Four of these carry an 81 kg benchtop centrifuge on a robot cell's table and bring it back to the same spot after service. The datum is the table top and the foot's axis.
- The base plate's underside lies at 25 mm. The plate is 4 mm thick, with a reamed 16 mm hole on the axis. A hard washer, 23 mm across and 4 mm thick with an 8.4 mm bore, lies over the hole. An M8 x 16 screw comes down through it and ends 17 mm above the table top.
- From below, the cell's M8 bolt reaches up to 15 mm past the table top and is drawn to about 15 kN.
- At two of the feet a centring sleeve, 12 h7, stands 2.5 mm out of the table. All four feet are to be the same part.
- Nothing else comes within 28 mm of the axis below the plate.

It is used indoors and wiped down. We need 600 a year.

The machine has to return to its taught points under a tight bolt, so the foot is solid steel, with no rubber. I turn it from free-cutting bar and zinc-plate it.

The sole is 40 mm across. With its edge chamfer and the sleeve's mouth taken off, about 1,070 mm² carries 15 kN, or 14 MPa.

A spigot of 15.95 mm centres the foot in the plate's hole. It rises 3.5 mm, 0.5 less than the plate's thickness, so the washer clamps the plate and not the spigot.

An M8 thread runs right through. The cell's bolt gets 12 mm of it from below, and a screw through the washer uses the top end.

The sleeve's seat is 12 mm across and 3 mm deep, with a small lead-in, so the sleeve never lifts the sole. Sole, seat and thread are cut in one set-up, which keeps them square and in line.

CAD program (build123d, mm):

```python
"""Foot. Rigid, so that the cell's bolt can be drawn tight and the robot finds its points again; the motor has its own rubber mounts."""

import math
from build123d import *

FOOT_H, BASE_T = 25, 4
FLOOR = FOOT_H + BASE_T
FOOT_D, FOOT_HOLE, FOOT_PLAY, FOOT_SLEEVE = 40, 16, 0.05, (12, 3)  # the cell's M8 bolts come up into the feet, two of them through centring sleeves 12 h7


def turned(points, mode=Mode.ADD):
    """Revolves a half section of (r, z) about z."""
    revolve(Face(Wire.make_polygon([(r, 0, z) for r, z in points])), Axis.Z, mode=mode)


def steps(rows, start, edge=0.5):
    """The outside of a shaft from (diameter, end) rows, with its outer edges chamfered."""
    points, ds = [], [0, *(d for d, _ in rows), 0]
    for k, (d, end) in enumerate(rows):
        low, high = (edge if d - other > 2 * edge + 0.5 else max(d - other, 0) / 2 for other in (ds[k], ds[k + 2]))
        points += [(d / 2 - low, start)] * bool(low) + [(d / 2, start + low), (d / 2, end - high)] + [(d / 2 - high, end)] * bool(high)
        start = end
    return [p for k, p in enumerate(points) if k == 0 or math.dist(p, points[k - 1]) > 1e-6]


FOOT_TOP = FLOOR - 0.5
FOOT_OUT = steps([(FOOT_D, FOOT_H), (FOOT_HOLE - FOOT_PLAY, FOOT_TOP)], 0)
FOOT_IN = [(FOOT_SLEEVE[0] / 2 + 0.3, 0), (FOOT_SLEEVE[0] / 2, 0.3), (FOOT_SLEEVE[0] / 2, FOOT_SLEEVE[1]), (4, FOOT_SLEEVE[1])]

with BuildPart() as foot:
    turned(FOOT_OUT + [(4, FOOT_TOP)] + FOOT_IN[::-1])

result = foot.part
```
